Two of these members, 200 mm apart, form the frame of a carton clamp on a robot's hand. From its middle, each carries a deck on top with M6 screws at x ±80, ±240, ±387 and ±417 mm, and below it a 20 mm wide guide rail with M5 screws every 60 mm from x 130 to 370, and on the other half a jaw that users shift along it for other cartons. Plates close the frame at both ends, each with two holes 40 mm apart in height per member. Gripping bends each member with up to 150 N·m; the deck above is 884 mm long, and 400 are needed a year.

A jaw that moves along the frame and a row of screws above and below call for fixing points anywhere along the length. Slotted 6063 profile gives them as bought, so the only work is sawing and tapping. A machined bar would need some twenty threaded holes and still hold the jaw in fixed places.

The size is 40 by 80 mm with 8 mm slots, standing on edge. Its second moment is about 0.8 million mm⁴, so 150 N·m gives some 8 MPa. The 40 mm width leaves room for the 20 mm rail with a flat beside it.

It is cut to 860 mm, 12 mm short of the deck at each end, which leaves room for the end plates. The profile's two round cores lie 40 mm apart and are tapped M8, 20 mm deep, at both ends. The surface is anodised.

The model, in CadQuery:

```python
"""Beam."""

import cadquery as cq

TAP_DRILL = 6.8  # M8
BEAM_L = 860
BEAM_W = 40
BEAM_H = 80
SLOT_W, SLOT_LIP, SLOT_ROOM, SLOT_DEPTH = 8.2, 4, 20, 12.5  # slot 8


def four(x, y):
    return [(x, y), (-x, y), (-x, -y), (x, -y)]


def both_ends(points):
    """Points, and the same turned end for end."""
    return points + [(-x, -y) for x, y in points]


BEAM_CORES = [(0, s * BEAM_H / 4) for s in (1, -1)]


def beam_section():
    """A 40 x 80 profile with six slots: its outline and its middle hollow."""
    notch = [
        (SLOT_W / 2, 0),
        (SLOT_W / 2, SLOT_LIP),
        (SLOT_ROOM / 2 + 1, SLOT_LIP),
        (SLOT_ROOM / 2 + 1, 7.2),
        (5.7, SLOT_DEPTH),
    ]
    notch = [(-a, b) for a, b in notch] + notch[::-1]
    w, h = BEAM_W / 2, BEAM_H / 2
    half = [
        (w - 2, -h),
        (w, 2 - h),
        *((w - b, y + a) for y in (-h / 2, h / 2) for a, b in notch),
        (w, h - 2),
        (w - 2, h),
        *((-a, h - b) for a, b in notch),
    ]
    middle = [(w - 2.2, -6.8), (w - 2.2, 6.8), (11.4, 6.8), (4, 14.2), (-4, 14.2), (-11.4, 6.8)]
    return both_ends(half), both_ends(middle)


edge, middle = beam_section()
part = (
    cq.Workplane("YZ")
    .polyline(edge).close()
    .polyline(middle).close()
    .pushPoints(four(BEAM_W / 2 - 4.5, BEAM_H / 2 - 4.5)).rect(4.4, 4.4)
    .pushPoints(BEAM_CORES).circle(TAP_DRILL / 2)
    .extrude(BEAM_L / 2, both=True)
)

# M8 threads, 20 deep, in the cores at both ends
for end in (">X", "<X"):
    part = (
        part.faces(end)
        .workplane(origin=(0, 0, 0))
        .pushPoints(BEAM_CORES)
        .hole(8, 20)
    )

result = part
```
